Upper shell of a small geared servo, which also hangs the servo from its panel. Heights are from the servo's bottom, x from its middle.
- Sits at 26.6 on a case 40.35 × 19.55 mm, whose 0.8 mm high lip stands 1.1 inside the outline.
- Four 2 mm thread-forming screws at (±17.9, ±7.75) reach 31.3.
- Steadies two gear pins with tops at 36.1: 1.5 mm at x −0.95, 2 mm at x −10.1. Their gears end at 34.6 and need 0.1 float; the first has a 4 mm recess down to 32.6.
- Holds a 9 × 2.5 bush from 35.0 up at x 10.3, with three ribs out to 9.7. A 5.95 shaft passes through; the horn starts at 39.5.
- Clears gears of 17 mm at x 10.3 and 14.8 at x −0.95.
- Panel holes: four of 4.4 on 49.5 × 10, open endwise 2.4 wide.
- At stall: 165 N on the thin pin, 126 N on the bush.
- Carries a label. 200,000 a year.

One moulding in glass-filled nylon does the work of shell, pin support, bush seat and bracket. It parts at the seam, so all inner features draw downward.

Side walls are 1.0 mm, which leaves about 0.2 mm beside the 17 mm gear; the roof is 1.2, and 1.4 under the label. The thin pin's socket reaches down to 32.7, inside the gear's recess, to shorten the pin's span. At 165 N its 2.95 mm of full contact bears 165 / (1.5 × 2.95) = 37 MPa. A half-round pad on the roof leaves 0.75 mm over that socket instead of 0.35.

The bush stands higher than the roof, so two round steps cover it, up to 38.7. Three grooves take its ribs and stop it turning.

The ears are 2.3 mm thick, pocketed 1.4 deep underneath to avoid a thick section, with a gusset on top. The screws reach 4.7 mm into 1.7 mm pilots with flared mouths. The label lies in a 0.2 mm recess. A low arc stands on the shoulder.

CAD program (CadQuery, mm):

```python
"""Top case."""

import math
import cadquery as cq

CASE_L, CASE_W, CORNER_R = 40.7, 19.9, 1.0
DRAFT = 0.5
LOWER_SEAM, UPPER_SEAM, SHOULDER = 6.6, 26.6, 33.9
WALL, TOP_WALL = 1.2, 1.0
ROOM_R = 0.6  # inside corners between walls and pillars; the lip of the case below is rounded to clear them
SCREW_X, SCREW_Y = 17.9, 7.75
SCREW_PITCH = 0.6
SCREW_CLEAR_D, SCREW_PILOT_D, SCREW_PILOT_TOP = 2.2, 1.7, 32.4
PILLAR_R = 2.0  # corner pillars round the screws
DIMPLE_D, DIMPLE_DEPTH, GATE_PIP_D = 1.9, 0.3, 1.0
EAR_SPAN, EAR_W, EAR_T, EAR_R = 54.8, 18.7, 2.3, 1.4
MOUNT_L, MOUNT_W, MOUNT_D, MOUNT_SLOT = 49.5, 10, 4.4, 2.4  # the standard-size servo's mounting pattern
EAR_POCKET_RIM, EAR_POCKET_R, EAR_POCKET_DEPTH = 0.9, 3.6, 1.4
GUSSET_T, GUSSET_H = 1.2, 1.7
ROOF, ROOF_W, ROOF_END, ROOF_DRAFT, DRUM_D = 36.6, 18.4, -14.6, 2, 19.3
PLATFORM, PLATFORM_END, PIN_PAD_D = 37.0, -1.8, 4.2
LABEL_L, LABEL_W, LABEL_DEPTH = 10.8, 16.4, 0.2
LABEL_DIMPLE_X = -6.3
ARC_D, ARC_H = 14.4, 0.6
BOSS_STEPS = ((13.2, 37.9), (10.6, 38.7))  # diameter and top of the two steps round the output
EDGE_R = 0.3
SHAFT_HOLE_D = 6.4
CEILING, LOW_CEILING = ROOF - WALL, SHOULDER - WALL
OUTPUT_X, OUTPUT_TO_PIN, PIN_TO_PIN = 10.3, 11.25, 9.15
CENTRE_X = OUTPUT_X - OUTPUT_TO_PIN
MOTOR_X = CENTRE_X - PIN_TO_PIN  # the end pin stands over the motor
END_FLOAT = 0.1  # at each thrust face
WHEEL_GAP, OUTPUT_GAP = 0.6, 0.7  # between gears that overlap: 0.3 is left when both have floated toward each other
WHEEL_1_Z, WHEEL_1_T, WHEEL_2_T, WHEEL_3_T, OUTPUT_WHEEL_T = 24.1, 1.0, 1.3, 2.4, 3.8
RECESS_DEPTH = 2.0
CENTRE_SOCKET_D = 3.6
CENTRE_PIN_D = 1.5
END_PIN_D = 2.0
PIN_TOP, PIN_END_PLAY, SOCKET_PLAY = 36.1, 0.15, 0.02  # in the top case
PIN_BOSS_D = 4.0
THRUST_PAD_D = 3.2
CHAMFER = 0.3  # length of every lead-in
WHEEL_2_Z = WHEEL_1_Z + WHEEL_1_T + WHEEL_GAP
PINION_3_Z = WHEEL_2_Z + WHEEL_2_T + WHEEL_GAP
OUTPUT_WHEEL_Z = PINION_3_Z + END_FLOAT
WHEEL_3_Z = OUTPUT_WHEEL_Z + OUTPUT_WHEEL_T + OUTPUT_GAP
TRAIN_TOP = WHEEL_3_Z + WHEEL_3_T
OVERALL_H = 42.9
BUSH_Z = 35.0
BUSH_D = 9.0
BUSH_L = 2.5
BUSH_FIT = 0.05
BUSH_RIBS, BUSH_RIB_R, BUSH_RIB_D, GROOVE_PLAY = 3, 0.5, 9.7, 0.1  # ribs key it to its seat, however the nylon shrinks or creeps
BUSH_EDGE = 0.2
SCREWS = [(sx * SCREW_X, sy * SCREW_Y) for sx in (-1, 1) for sy in (-1, 1)]


def level(z, x=0.0):
    return cq.Workplane("XY", origin=(x, 0, z))


def case_size(z, wall=0.0):
    """Length and width of the case at height z, less a wall on each side."""
    less = 2 * (abs(z - LOWER_SEAM) * math.tan(math.radians(DRAFT)) + wall)
    return CASE_L - less, CASE_W - less


def case_outline(z):
    radius = CORNER_R - (CASE_L - case_size(z)[0]) / 2
    return level(z).sketch().rect(*case_size(z)).vertices().fillet(radius).finalize()


def at_wall(point):
    """Whether a corner of the room lies where a pillar meets a wall."""
    return abs(point.x) > SCREW_X + 0.5 or abs(point.y) > SCREW_Y + 0.5


def room_outline(z, size, pillar):
    """The inside of the case, between its walls and corner pillars."""
    end, side = size[0] / 2, size[1] / 2
    x, y = SCREW_X - pillar, SCREW_Y - pillar
    return (
        level(z)
        .moveTo(-x, -side)
        .lineTo(x, -side)
        .lineTo(x, -SCREW_Y)
        .tangentArcPoint((pillar, pillar))
        .lineTo(end, -y)
        .lineTo(end, y)
        .lineTo(SCREW_X, y)
        .tangentArcPoint((-pillar, pillar))
        .lineTo(x, side)
        .lineTo(-x, side)
        .lineTo(-x, SCREW_Y)
        .tangentArcPoint((-pillar, -pillar))
        .lineTo(-end, y)
        .lineTo(-end, -y)
        .lineTo(-SCREW_X, -y)
        .tangentArcPoint((pillar, -pillar))
        .close()
    )


def room(seam, end, wall):
    """The hollow of a case part from its seam to height end, with draft on walls and pillars."""
    return (
        room_outline(seam, case_size(seam, wall), PILLAR_R)
        .extrude(end - seam, taper=DRAFT)
        .edges()
        .filter(lambda e: abs(e.Center().z - (seam + end) / 2) < 0.01 and at_wall(e.Center()))
        .fillet(ROOM_R)
        .faces(">Z")
        .edges()
        .fillet(EDGE_R)
    )


def gate_dimple(x, z):
    return level(z, x).circle(DIMPLE_D / 2).circle(GATE_PIP_D / 2)


def roof_outline(z, inset):
    side, drum_r = ROOF_W / 2 - inset, DRUM_D / 2 - inset
    join = OUTPUT_X - math.sqrt(drum_r**2 - side**2)
    return (
        level(z)
        .moveTo(join, -side)
        .threePointArc((OUTPUT_X + drum_r, 0), (join, side))
        .lineTo(ROOF_END + inset, side)
        .lineTo(ROOF_END + inset, -side)
        .close()
    )


def on_rim(edge):
    """Whether an edge of the roof lies on its outer rim, at either height."""
    c = edge.Center()
    return min(abs(c.z - ROOF), abs(c.z - PLATFORM)) < 0.01 and (
        abs(c.y) > ROOF_W / 2 - 1 or not ROOF_END + 1 < c.x < OUTPUT_X
    )


def bore(x, y, z, radius, depth, mouth_r, lead):
    """A round hole upward from height z, with a conical lead-in."""
    return (
        cq.Workplane("XZ", origin=(x, y, z))
        .polyline([(0, 0), (mouth_r, 0), (radius, lead), (radius, depth), (0, depth)])
        .close()
        .revolve(360, (0, 0), (0, 1))
    )


ear_top, end_wall = UPPER_SEAM + EAR_T, case_size(UPPER_SEAM)[0] / 2
case = (
    case_outline(UPPER_SEAM)
    .extrude(SHOULDER - UPPER_SEAM, taper=DRAFT)
    .faces(">Z")
    .edges()
    .fillet(EDGE_R)
)

# step down from the label platform, round the pad over the centre pin
step = (
    level(ROOF, PLATFORM_END + CASE_L / 2)
    .rect(CASE_L, 2 * CASE_W)
    .extrude(1)
    .cut(level(ROOF, PLATFORM_END).circle(PIN_PAD_D / 2).extrude(1))
)
roof = (
    roof_outline(SHOULDER - EDGE_R, 0)
    .extrude(PLATFORM - SHOULDER + EDGE_R, taper=ROOF_DRAFT)
    .cut(step)
    .edges()
    .filter(on_rim)
    .fillet(EDGE_R)
)
case = case.union(roof)

label = (
    level(PLATFORM - LABEL_DEPTH, (ROOF_END + PLATFORM_END) / 2)
    .rect(LABEL_L, LABEL_W)
    .extrude(LABEL_DEPTH)
)
case = case.cut(label)
case = case.cut(gate_dimple(LABEL_DIMPLE_X, PLATFORM - LABEL_DEPTH).extrude(-DIMPLE_DEPTH))

arc = level(SHOULDER, MOTOR_X).circle(ARC_D / 2).extrude(ARC_H).faces(">Z").edges().fillet(EDGE_R)
case = case.union(arc)

for diameter, top in BOSS_STEPS:
    boss = (
        level(ROOF, OUTPUT_X)
        .circle(diameter / 2)
        .extrude(top - ROOF, taper=1)
        .faces(">Z")
        .edges()
        .fillet(EDGE_R)
    )
    case = case.union(boss)

ears = (
    level(UPPER_SEAM)
    .sketch()
    .rect(EAR_SPAN, EAR_W)
    .vertices()
    .fillet(EAR_R)
    .finalize()
    .extrude(EAR_T, taper=1)
    .faces(">Z")
    .edges()
    .fillet(EDGE_R)
)
# open-sided mounting holes
ears = ears.cut(level(UPPER_SEAM).rarray(MOUNT_L, MOUNT_W, 2, 2).circle(MOUNT_D / 2).extrude(EAR_T))
ears = ears.cut(
    level(UPPER_SEAM).rarray(EAR_SPAN, MOUNT_W, 2, 2).rect(EAR_SPAN - MOUNT_L, MOUNT_SLOT).extrude(EAR_T)
)
# waisted pockets underneath
pockets = (
    level(UPPER_SEAM)
    .rect(EAR_SPAN - 2 * EAR_POCKET_RIM, MOUNT_W - 1)
    .extrude(EAR_POCKET_DEPTH)
    .cut(level(UPPER_SEAM).rect(2 * end_wall + 0.4, MOUNT_W).extrude(EAR_POCKET_DEPTH))
    .cut(level(UPPER_SEAM).rarray(MOUNT_L, MOUNT_W, 2, 2).circle(EAR_POCKET_R).extrude(EAR_POCKET_DEPTH))
)
ears = ears.cut(pockets)
# gussets
foot, root = EAR_SPAN / 2 - 2 * EDGE_R, end_wall - 0.2
gussets = (
    cq.Workplane("XZ")
    .polyline([(-foot, ear_top), (foot, ear_top), (root, ear_top + GUSSET_H), (-root, ear_top + GUSSET_H)])
    .close()
    .extrude(GUSSET_T / 2, both=True)
)
case = case.union(ears.union(gussets))

case = case.cut(room(UPPER_SEAM, LOW_CEILING, TOP_WALL))
attic = (
    roof_outline(LOW_CEILING, WALL)
    .extrude(CEILING - LOW_CEILING, taper=ROOF_DRAFT)
    .faces(">Z")
    .edges()
    .fillet(EDGE_R)
)
case = case.cut(attic)

# flared root of the long socket
flare = cq.Solid.makeCone(
    CENTRE_SOCKET_D / 2,
    CENTRE_SOCKET_D / 2 + CEILING - BUSH_Z,
    CEILING - BUSH_Z,
    pnt=cq.Vector(CENTRE_X, 0, BUSH_Z),
)
case = case.union(cq.Workplane(obj=flare))
# root of the short socket, clear of the third wheel
case = case.union(level(BUSH_Z, MOTOR_X).circle(PIN_BOSS_D / 2).extrude(CEILING - BUSH_Z))

# pin sockets, whose ends keep the gears down
for x, diameter, pin_d, mouth in (
    (MOTOR_X, THRUST_PAD_D, END_PIN_D, TRAIN_TOP + END_FLOAT),
    (CENTRE_X, CENTRE_SOCKET_D, CENTRE_PIN_D, TRAIN_TOP - RECESS_DEPTH + END_FLOAT),
):
    socket_r = (pin_d + SOCKET_PLAY) / 2
    case = case.union(level(mouth, x).circle(diameter / 2).extrude(CEILING - mouth))
    case = case.cut(bore(x, 0, mouth, socket_r, PIN_TOP + PIN_END_PLAY - mouth, socket_r + CHAMFER, CHAMFER))

# seat of the bush
seat_r = (BUSH_D - BUSH_FIT) / 2
case = case.union(level(BUSH_Z, OUTPUT_X).circle(seat_r + WALL).extrude(CEILING - BUSH_Z))
case = case.cut(bore(OUTPUT_X, 0, BUSH_Z, seat_r, BUSH_L, seat_r + CHAMFER, CHAMFER))
grooves = (
    level(BUSH_Z, OUTPUT_X)
    .polarArray(BUSH_RIB_D / 2 - BUSH_RIB_R, 0, 360, BUSH_RIBS)
    .circle(BUSH_RIB_R + GROOVE_PLAY)
    .extrude(BUSH_L - BUSH_EDGE + GROOVE_PLAY)
)
case = case.cut(grooves)
case = case.cut(level(BUSH_Z, OUTPUT_X).circle(SHAFT_HOLE_D / 2).extrude(OVERALL_H - BUSH_Z))

for x, y in SCREWS:
    case = case.cut(
        bore(x, y, UPPER_SEAM, SCREW_PILOT_D / 2, SCREW_PILOT_TOP - UPPER_SEAM, SCREW_CLEAR_D / 2, SCREW_PITCH)
    )

result = case
```
